- Sliding table that carries the foot pivot of a robot's front link. Datum: the pivot, x forward, y sideways.
- Four rail blocks, tops 108 mm below the pivot, at x ±52 and y ±160, with M8 threads on 40 mm squares.
- On top, 86 mm below the pivot: two 20 mm bearing cheeks centred at y ±120, and two 60 × 30 strikers at y ±173.
- Also on top: a cable clamp at x 76, y −76, on two M5 screws 72 mm apart, and a grease distributor at x 84, y 30, on two M5 screws 62 mm apart; each pair lies across the table.
- Underneath: an 80 mm wide ball-nut bracket, x −38 to 35, whose screw's axis lies 228 mm below the pivot, and the end bracket of the cables' energy chain at x 25, y −76, on two M4 screws 50 mm apart across the table.
- Another link, 216 mm wide over its caps, needs the space behind x −40.
- The arm's cables rise at x 76, y −76 and are laid in from the front.
- Sensors in the near wall end at y −198 and see steel within 4 mm. The walls are at y ±200.
- Loads: 12 kN down, 15 kN fore and aft, 23 kN on each striker.
- 200 a year.

Everything meets this piece on two parallel faces, so it is S235 plate, 22 mm thick, plasma cut, faced on both sides and drilled. With 6 kN under each cheek, 40 mm from the rail, bending is 240,000 / (81 × 22² / 6) = 37 MPa beside the cable slot, where 81 mm of width is left. The ball screw's 15 kN, 131 mm below the plate's middle, twists it harder: at most half of that moment, 983,000 N mm, passes the slot, and makes 983,000 / (0.28 × 81 × 22²) = 90 MPa of shear. Together that is √(37² + 3 × 90²) = 160 MPa, against a yield point of 225 MPa. The thickness is used by sunk screw heads and full-depth M12 threads for the strikers.

The block screws must be sunk, because the strikers stand partly over them.

A notch 224 mm wide, open to the rear, lets the other link through with 4 mm on each side. A 48 mm slot, open at the front, takes the cables. A nose on the near edge reaches y −196, 2 mm from the sensors.

Cheeks and table are drilled apart. Each cheek therefore gets one round dowel hole and one slot that points at it: the first locates, the second sets the angle.

The model, in CadQuery:

```python
"""Reach table."""

import cadquery as cq

DOWEL_D = 10
DOWEL_SLOT_PLAY, DOWEL_SLOT_TRAVEL = 0.02, 1  # of the second dowel of a pair in its slot: across it, and to each side along it
CHAIN_Y = -76
CHAIN_END = (30, 42, 20)
CHAIN_MOVING_X = 25
RAIL_Y = 160
BLOCK_HOLES = 40
CARRIAGE_T, CARRIAGE_Y, FLAG_Y = 22, 191, 196
TABLE_DROP, TABLE_HALF, TABLE_NOTCH, REACH_BLOCKS = 86, 102, (-36, 108), (-52, 52)
CHEEK_Y = 110
CHEEK_T = 20
CHEEK_SPOTS = (-10, 48)
CHEEK_DOWELS = (-30, 28)
BRACKET_W, BRACKET_X = 80, (-38, 10, 35)
DAMPER_Y = 173
STRIKER_SCREW_X = 17
FLAG_W = 40
DISTRIBUTOR = (24, 72, 20)
REACH_DISTRIBUTOR_AT = (84, 30)
CLEAT_SCREWS, CLEAT_X = 36, 76

PITCH = {4: 0.7, 5: 0.8}
CLEARANCE = {8: 9, 10: 11}
COUNTERBORE = {8: (15, 10), 10: (18, 11)}


def sunk(part, face, spots, size):
    return part.copyWorkplane(face).pushPoints(spots).cboreHole(CLEARANCE[size], *COUNTERBORE[size])


def tapped(part, face, spots, size, depth):
    """A blind thread, with its core hole three pitches deeper."""
    part = part.copyWorkplane(face).pushPoints(spots).hole(size, depth)
    return part.copyWorkplane(face).pushPoints(spots).hole(size - PITCH[size], depth + 3 * PITCH[size])


FLAG_FOOT = FLAG_W / 2 + FLAG_Y - CARRIAGE_Y
BRACKET_SPOTS = [(x, y * (BRACKET_W / 2 - 14)) for x in (BRACKET_X[0] + 14, BRACKET_X[2] - 13) for y in (-1, 1)]
TABLE_LOW = -TABLE_DROP - CARRIAGE_T
TABLE_WINDOW = (45, TABLE_HALF + 20, CHAIN_Y - 24, CHAIN_Y + 24)  # the arm's cables are laid in from the front

top = cq.Workplane("XY", origin=(0, 0, -TABLE_DROP))
bottom = cq.Workplane(cq.Plane(origin=(0, 0, TABLE_LOW), xDir=(1, 0, 0), normal=(0, 0, -1)))  # its y runs towards -y

# Plate, with the flag on its near edge
x, y = TABLE_NOTCH
far = [(TABLE_HALF, CARRIAGE_Y), (-TABLE_HALF, CARRIAGE_Y), (-TABLE_HALF, y + 4), (x, y + 4)]
flag = [(-FLAG_FOOT, -CARRIAGE_Y), (-FLAG_W / 2, -FLAG_Y), (FLAG_W / 2, -FLAG_Y), (FLAG_FOOT, -CARRIAGE_Y)]
near = [(a, -b) for a, b in far[::-1]]
table = (
    cq.Workplane("XY", origin=(0, 0, TABLE_LOW))
    .polyline(far + near[:3] + flag + near[3:])
    .close()
    .extrude(CARRIAGE_T)
    .edges("|Z")
    .filter(lambda e: abs(e.Center().x) > FLAG_FOOT + 1)
    .fillet(6)
)

x0, x1, y0, y1 = TABLE_WINDOW
window = (
    cq.Workplane("XY", origin=(x0, y0, TABLE_LOW))
    .box(x1 - x0, y1 - y0, CARRIAGE_T, centered=False)
    .edges("|Z")
    .fillet(14)
)
table = table.cut(window)

# Bolts to the rail blocks, the cheeks and the nut bracket
block_spots = [
    (b + i * BLOCK_HOLES / 2, y * RAIL_Y + j * BLOCK_HOLES / 2)
    for b in REACH_BLOCKS for y in (-1, 1) for i in (-1, 1) for j in (-1, 1)
]
cheek_y = CHEEK_Y + CHEEK_T / 2
table = sunk(table, top, block_spots, 8)
table = sunk(table, bottom, [(x, y * cheek_y) for x in CHEEK_SPOTS for y in (-1, 1)], 10)
table = sunk(table, top, BRACKET_SPOTS, 10)

# Threads for the cleat, the chain end and the distributor
table = tapped(table, top, [(CLEAT_X, CHAIN_Y + y * CLEAT_SCREWS) for y in (-1, 1)], 5, 9)
table = tapped(table, bottom, [(CHAIN_MOVING_X, -CHAIN_Y + y * (CHAIN_END[1] / 2 + 4)) for y in (-1, 1)], 4, 7)
x, y = REACH_DISTRIBUTOR_AT
table = tapped(table, top, [(x, y + side * (DISTRIBUTOR[1] / 2 - 5)) for side in (-1, 1)], 5, 12)

# Dowels: the first hole of a cheek's pair stays round and locates, the second is a slot along their line
dowel_spots = [(CHEEK_DOWELS[0], y * cheek_y) for y in (-1, 1)] + [(0, y * DAMPER_Y) for y in (-1, 1)]
slot_w = DOWEL_D + DOWEL_SLOT_PLAY
table = table.copyWorkplane(top).pushPoints(dowel_spots).hole(DOWEL_D)
table = (
    table.copyWorkplane(top)
    .pushPoints([(CHEEK_DOWELS[1], y * cheek_y) for y in (-1, 1)])
    .slot2D(slot_w + 2 * DOWEL_SLOT_TRAVEL, slot_w)
    .cutBlind(-CARRIAGE_T)
)

# Through threads for the strikers
table = (
    table.copyWorkplane(top)
    .pushPoints([(x * STRIKER_SCREW_X, y * DAMPER_Y) for x in (-1, 1) for y in (-1, 1)])
    .hole(12)
)

result = table
```
